A robot's hand swings between two prongs. On one side it needs a hollow pivot, through which a gear shaft passes.

Distances along the swing axis, outward from the wrist centre:
- Prong: an 84 mm bore from 64 to 76. Its outer face at 76 has six M5 threads on a 98 mm circle and a recess for an O-ring of 84 × 2.
- Hand: a roller bearing 70 × 100 × 19 at 35.5 to 54.5, and a lip seal for an 80 mm shaft at 55 to 62.
- Gear shaft inside: ball bearings 30 × 55 × 13 at 46 to 59 and 67 to 80, with a 55 mm lip seal between.
- A gear 63 mm across sits on the shaft's inner end. Its 46 mm hub runs from 35 to the first ball bearing. The finished assembly goes in from outside, after the hand.
- A pulley's rim, 82 mm across, turns from 88 on, inside the ring of screw heads.
- Radial load: 5 kN at rest, 14.5 kN peak. Grease inside, a dry belt outside.
- 1,500 a year.

Everything enters from outside, so each diameter is larger than the one before it: 70 mm for the roller bearing, 80 for the seal, 84 for the prong, then a 108 mm flange. The 63 mm gear goes ahead through the roller bearing's bore.

The part is turned and bored from C45 bar, then drilled for its six screws. At the shoulder beside the roller bearing, the section is 70 mm outside and 55 inside. The peak load acts 9.5 mm away: 138 N m / 20.8 cm³ = 7 MPa. Plain C45 is ample.

A 49 mm bore at the inner end leaves a shoulder for the first ball bearing. From there on the bore is 55 mm, and a circlip groove at 80 holds the outer bearing. The flange is 8 mm thick and closes the O-ring's recess. The circlip's groove lies inside it. Beyond the flange a 67 mm collar, 1 mm high, ends at 85, 3 mm short of the pulley's rim.

CAD program (build123d, mm):

```python
"""Trunnion."""

import math
from collections import namedtuple
from build123d import *

STOCK = 3
LEAD = 0.5
SLIP, TIGHT = 0.04, 0.02  # off the spigot in the prong; off the seat in the roller bearing. Both slide in
PITCH = {3: 0.5, 4: 0.7, 5: 0.8, 6: 1, 8: 1.25, 10: 1.5, 12: 1.75, 16: 2, 20: 2.5, 24: 3}
CLEAR = {3: 3.4, 4: 4.5, 5: 5.5, 6: 6.6, 8: 9, 10: 11, 12: 13.5, 16: 17.5, 24: 26}
DRILL_POINT = 140
BORE_CLIP = {40: (42.5, 1.75), 55: (58, 2), 75: (78, 2.5), 80: (83.5, 2.5)}  # DIN 472: groove, thickness
CLIP_PLAY = 0.1
SPLINE_MODULE = 0.8
SPLINE_PLAY = 0.04
Bearing = namedtuple("Bearing", "bore d width grams")
BEARINGS = {"6203": Bearing(17, 40, 12, 65), "3905": Bearing(25, 42, 13, 60), "6006": Bearing(30, 55, 13, 120), "6009": Bearing(45, 75, 16, 240), "2914": Bearing(70, 100, 19, 490), "2208": Bearing(40, 80, 28, 570)}
SHAFT_SEALS = {17: Bearing(17, 23, 3, 1), 35: Bearing(35, 42, 4, 4), 55: Bearing(55, 72, 8, 25), 80: Bearing(80, 100, 7, 40)}
Reducer = namedtuple("Reducer", "carrier body flange pilot begin near far length room case_ring carrier_ring planet pins kg")
Ring = namedtuple("Ring", "circle count screw")
BEND_GEAR = Reducer(146, 172, 212, 168, 3, 24, 42, 72, 36, Ring(192, 16, 8), Ring(124, 16, 8), 0, 125, 13)
PINION_MODULE = 2.5
PINION_BACKLASH = 0.1
PRONG_IN = -64
A5_FACE = 112
SWING_DRUM = [(-62, 70), (-10, 100), (20, 106), (A5_FACE - BEND_GEAR.far, 106)]  # y, radius
MITRE_BACK = 46
INNER_PULLEY = 80
Cartridge = namedtuple("Cartridge", "spigot flange seat ring bearing outer")
TRUNNION = Cartridge(84, 108, 76, Ring(98, 6, 5), "6006", INNER_PULLEY)
CARTRIDGE_FLANGE, CARTRIDGE_LIP = 8, 4
WAYS = {"+X": ((1, 0, 0), (0, 1, 0)), "-X": ((-1, 0, 0), (0, 1, 0)), "+Y": ((0, 1, 0), (1, 0, 0)), "-Y": ((0, -1, 0), (1, 0, 0)), "+Z": ((0, 0, 1), (1, 0, 0)), "-Z": ((0, 0, -1), (1, 0, 0))}


def facing(way, x=0, y=0, z=0):
    """A place whose z looks the given way."""
    return Plane((x, y, z), WAYS[way][1], WAYS[way][0]).location


def up(z):
    return Pos(0, 0, z)


def turn(angle):
    return Rot(0, 0, angle)


def polar(r, angle):
    return r * math.cos(math.radians(angle)), r * math.sin(math.radians(angle))


def circle_of(ring):
    """A bolt ring's spots, half a step off the x axis."""
    return [polar(ring.circle / 2, (k + 0.5) * 360 / ring.count) for k in range(ring.count)]


def spread(place, spots):
    return [place * Pos(x, y) for x, y in spots]


CENTRE = [(0, 0)]
Facing = namedtuple("Facing", "at d inner high", defaults=(0, STOCK + 1))  # a round or ring-shaped face at z = 0
Flat = namedtuple("Flat", "at long wide high", defaults=(STOCK + 1,))  # an oblong face at z = 0
Seat = namedtuple("Seat", "at d depth cored lead", defaults=(0, LEAD))  # a bore that fits, with a flat floor
Groove = namedtuple("Groove", "at d width")  # for a circlip, from z = 0 upward
Holes = namedtuple("Holes", "at spots d depth well", defaults=(None,))  # well: (d, height) of a counterbore above z = 0
Taps = namedtuple("Taps", "at spots d depth pitch drilled well point", defaults=(None, None, None, DRILL_POINT))
Backface = namedtuple("Backface", "at entry reach angles", defaults=((),))  # a face at z = 0 that looks away: a disc cutter goes from one radius to the other, and all round or at the angles
FLAT_CORNER, BACK_CUTTER = 10, (80, 6)


def tap_drill(taps):
    """Diameter and depth of the hole under a thread."""
    pitch = taps.pitch or PITCH[taps.d]
    return round(taps.d - pitch, 2), taps.drilled or taps.depth + 3 * pitch


def revolved(outline):
    """A solid about z from (diameter, z) corners."""
    with BuildPart() as solid:
        with BuildSketch(Plane.XZ):
            with BuildLine():
                Polyline(*[(d / 2, z) for k, (d, z) in enumerate(outline) if (d, z) != outline[k - 1]], close=True)
            make_face()
        revolve(axis=Axis.Z)
    return solid.part


def drill_outline(d, depth, angle=DRILL_POINT):
    return [(d, -depth), (0, -depth - d / 2 / math.tan(math.radians(angle / 2)))]


def machine(*features):
    """Cuts machined features from the piece that is being built."""
    cutters = []
    for f in features:
        if isinstance(f, Flat):
            cutters.append(extrude(oblong(f.at, f.long, f.wide, FLAT_CORNER), amount=f.high, mode=Mode.PRIVATE))
            continue
        spots = getattr(f, "spots", CENTRE)
        if isinstance(f, Backface):
            inner, outer = (max(0, 2 * f.reach * (not f.angles) + side * BACK_CUTTER[0]) for side in (-1, 1))
            outline, spots = [(inner, 0), (outer, 0), (outer, -BACK_CUTTER[1]), (inner, -BACK_CUTTER[1])], [polar(f.reach, angle) for angle in f.angles] or CENTRE
        elif isinstance(f, Facing):
            outline = [(f.inner, 0), (f.d, 0), (f.d, f.high), (f.inner, f.high)]
        elif isinstance(f, Seat):
            outline = [(0, 0), (f.d + 2 * f.lead, 0), (f.d, -f.lead), (f.d, -f.depth), (0, -f.depth)]
        elif isinstance(f, Groove):
            outline = [(0, 0), (f.d, 0), (f.d, f.width), (0, f.width)]
        else:
            outline = [(0, f.well[1]), f.well, (f.well[0], 0), (f.d, 0)] if f.well else [(0, 1), (f.d, 1)]
            d, depth = tap_drill(f) if isinstance(f, Taps) else (f.d, f.depth)
            outline += [(f.d, -f.depth), (d, -f.depth), *drill_outline(d, depth, getattr(f, "point", DRILL_POINT))]
        cutter = revolved(outline)
        cutters += [place * cutter for place in spread(f.at, spots)]
    if cutters:
        add(cutters, mode=Mode.SUBTRACT)


def oblong(place, long, wide, radius):
    with BuildSketch(Plane(place)) as sketch:
        RectangleRounded(long, wide, radius)
    return sketch.sketch


def boss(place, d, high, draft=0, mode=Mode.ADD):
    """A round boss or, subtracted, a cored hole, from the place along its z."""
    add(place * revolved([(0, 0), (d, 0), (d - 2 * high * math.tan(math.radians(draft)), high), (0, high)]), mode=mode)


Turning = namedtuple("Turning", "outside bore grooves bore_grooves keyways splines", defaults=((),) * 5)


def stepped(start, *steps, bore=False):
    """The corners of steps (diameter, to z), with a lead-in on every edge that stands out."""
    side, out = -1 if bore else 1, []
    for k, (d, end) in enumerate(steps):
        proud = [j not in range(len(steps)) or side * (d - steps[j][0]) > 3 * LEAD for j in (k - 1, k + 1)]
        out += [(d - side * 2 * LEAD, start), (d, start + LEAD)] if proud[0] else [(d, start)]
        out += [(d, end - LEAD), (d - side * 2 * LEAD, end)] if proud[1] else [(d, end)]
        start = end
    return out


def clip_groove(sizes, face, way):
    """The groove of a circlip that bears on a face and lies on that side of it."""
    return (sizes[0], *sorted((face, face + way * (sizes[1] + CLIP_PLAY))))


def turned(turning, *features):
    with BuildPart() as piece:
        add(revolved([*turning.outside, *(turning.bore[::-1] or [(0, turning.outside[-1][1]), (0, turning.outside[0][1])])]))
        for d, start, end in turning.grooves:
            add(revolved([(d, start), (d + 16, start), (d + 16, end), (d, end)]), mode=Mode.SUBTRACT)
        for d, start, end in turning.bore_grooves:
            boss(up(start), d, end - start, mode=Mode.SUBTRACT)
        for key, d, z in turning.keyways:
            with BuildSketch(Plane(facing("+X", d / 2 - key.sunk, 0, z))):
                SlotOverall(key.length, key.width, rotation=90)
            extrude(amount=key.height, mode=Mode.SUBTRACT)
        for spline in turning.splines:
            cut_teeth(*spline, SPLINE_MODULE, SPLINE_PLAY)
        machine(*features)
    return piece.part


SWING_BEARING, SWING_SEAL = BEARINGS["2914"], SHAFT_SEALS[80]
SWING_SUNK = SWING_SEAL.width + LEAD


def cartridge_turning(cartridge):
    seat, start, end = BEARINGS[cartridge.bearing].d, MITRE_BACK - CARTRIDGE_LIP, cartridge.outer + 5
    steps = [(cartridge.spigot - SLIP, cartridge.seat), (cartridge.flange, cartridge.seat + CARTRIDGE_FLANGE), (seat + 12, end)]
    if cartridge is TRUNNION:
        shoulder = -SWING_DRUM[0][0] - SWING_SUNK
        start, steps = shoulder - SWING_BEARING.width, [(SWING_BEARING.bore - TIGHT, shoulder), (SWING_SEAL.bore, -PRONG_IN - 1), *steps]
    return Turning(stepped(start, *steps), stepped(start, (seat - 6, MITRE_BACK), (seat, end), bore=True), bore_grooves=[clip_groove(BORE_CLIP[seat], cartridge.outer, 1)])


def cartridge_holes(cartridge):
    return Holes(up(cartridge.seat + CARTRIDGE_FLANGE), circle_of(cartridge.ring), CLEAR[5], CARTRIDGE_FLANGE + 1)


def gap_flank(module, teeth, backlash, count):
    """Points (radial, across) on one flank of an involute gap of 20 degrees, from the root to past the tip."""
    pitch, angle = module * teeth / 2, math.radians(20)
    base, root = pitch * math.cos(angle), pitch - 1.25 * module
    low, out = max(base, root), []
    for k in range(count):
        r = low + (pitch + 1.1 * module - low) * k / (count - 1)
        roll = math.acos(base / r)
        out.append((r, math.degrees((math.pi * module + 2 * backlash) / (4 * pitch) + math.tan(roll) - roll - math.tan(angle) + angle)))
    return [polar(root, out[0][1]), *[polar(r, a) for r, a in out]]


def cut_teeth(teeth, start, end, module=PINION_MODULE, backlash=PINION_BACKLASH):
    flank = gap_flank(module, teeth, backlash, 7)
    with BuildSketch(Plane.XY.offset(start), mode=Mode.PRIVATE) as gap:
        with BuildLine():
            Polyline((flank[0][0], 0), *dict.fromkeys(flank[:2]))
            Spline(*flank[1:])
            Line(flank[-1], (flank[-1][0] + 2, 0))
            mirror(about=Plane.XZ)
        make_face()
    extrude([(turn(k * 360 / teeth) * gap.sketch).face() for k in range(teeth)], amount=end - start, dir=(0, 0, 1), mode=Mode.SUBTRACT)


result = turned(cartridge_turning(TRUNNION), cartridge_holes(TRUNNION))
```
